Job: close one side of a drone's electronics box between two arm sockets, and give the floor and lid something to screw to.

Datum: middle of the wall's outer face, at the floor.

- Floor and lid are 60 mm apart. The top 1 mm is taken by a squeezed foam gasket, up to 16 mm wide.
- The box's corners are 174.3 mm apart. From them the sockets' flanks run 12 mm inward and lean towards this wall, by 17° from square at one end and 35° at the other. On the opposite side of the box the two ends swap.
- M3 screws come up through the floor and down through the lid, 9.5 mm inside the outer face, at 0 and ±40.2 mm.
- A bead of sealant, 1 to 3 mm wide, will close each end.

It carries gasket pressure and knocks, in pesticide spray. We use 400 a year.

Screws from above and below suggest a channel: one web with a flange at top and bottom. It is folded from 1 mm 5052-H32, which takes an inside radius of 1 mm without cracking, and anodised.

The web is 59 mm high, which leaves the gasket its 1 mm. The length of 170.3 mm leaves 2 mm at each end for sealant. The flanges are 15 mm deep, so the screw line at 9.5 has metal on both sides. Three 4.2 mm holes in each flange take clinched M3 nuts.

The flanges' ends are cut back at about 43°. That clears the steeper socket flank at 35°, and because both ends are alike, the same wall fits either side of the box.

The part in FreeCAD (millimetres):

```python
"""Aft wall."""

import math
import FreeCAD as App
import Part
from FreeCAD import Vector

ARMS = [(0, 245), (52, 275), (128, 275), (180, 245), (238, 275), (302, 275)]  # heading, degrees from +x; root radius
BOX_H = 60
WALL_T, WALL_FLANGE, WALL_GAP, WALL_SCREW_IN, WALL_SCREW_END = 1, 15, 2, 9.5, 45
WALL_SCREW_PITCH = 55  # at most, so that the thin lid doesn't bow over its gasket
GASKET_GAP = 1
WALL_H = BOX_H - GASKET_GAP
SOCKET_W = 62


def sin(degrees):
    return math.sin(math.radians(degrees))


def cos(degrees):
    return math.cos(math.radians(degrees))


def on_arm(heading, r, across=0):
    return Vector(r * cos(heading) - across * sin(heading), r * sin(heading) + across * cos(heading), 0)


def box_corners():
    return [on_arm(heading, root, side * SOCKET_W / 2) for heading, root in ARMS for side in (-1, 1)]


def wall_span(k):
    """The length of the wall that follows arm k."""
    a, b = box_corners()[2 * k + 1], box_corners()[(2 * k + 2) % 12]
    return (b - a).Length - 2 * WALL_GAP


def wall_screws(length):
    span = length - 2 * WALL_SCREW_END
    gaps = math.ceil(span / WALL_SCREW_PITCH)
    return [(span * (n / gaps - 0.5), WALL_SCREW_IN) for n in range(gaps + 1)]


CLINCH_HOLE = 4.2


def wall_plan(length):
    points = [(-length / 2, 0), (length / 2, 0), (length / 2, 2 * WALL_T), (length / 2 - 12, WALL_FLANGE), (12 - length / 2, WALL_FLANGE), (-length / 2, 2 * WALL_T)]
    return Part.Face(Part.makePolygon([Vector(x, y, 0) for x, y in points + points[:1]]))


def rounded_box(length, inset, radius):
    """A box along x, with its two long edges at the web rounded."""
    box = Part.makeBox(length, WALL_FLANGE, WALL_H - 2 * inset, Vector(-length / 2, inset, inset))
    edges = [e for e in box.Edges if abs(e.CenterOfMass.y - inset) < 1e-6 and abs(e.CenterOfMass.x) < 1e-6]
    return box.makeFillet(radius, edges)


k = 0

length, t = wall_span(k), WALL_T
part = rounded_box(length, 0, 2 * t).cut(rounded_box(length, t, t))
part = part.common(wall_plan(length).extrude(Vector(0, 0, WALL_H)))
for x, y in wall_screws(length):
    part = part.cut(Part.makeCylinder(CLINCH_HOLE / 2, WALL_H, Vector(x, y, 0)))

result = part.removeSplitter()
Part.show(result)
```
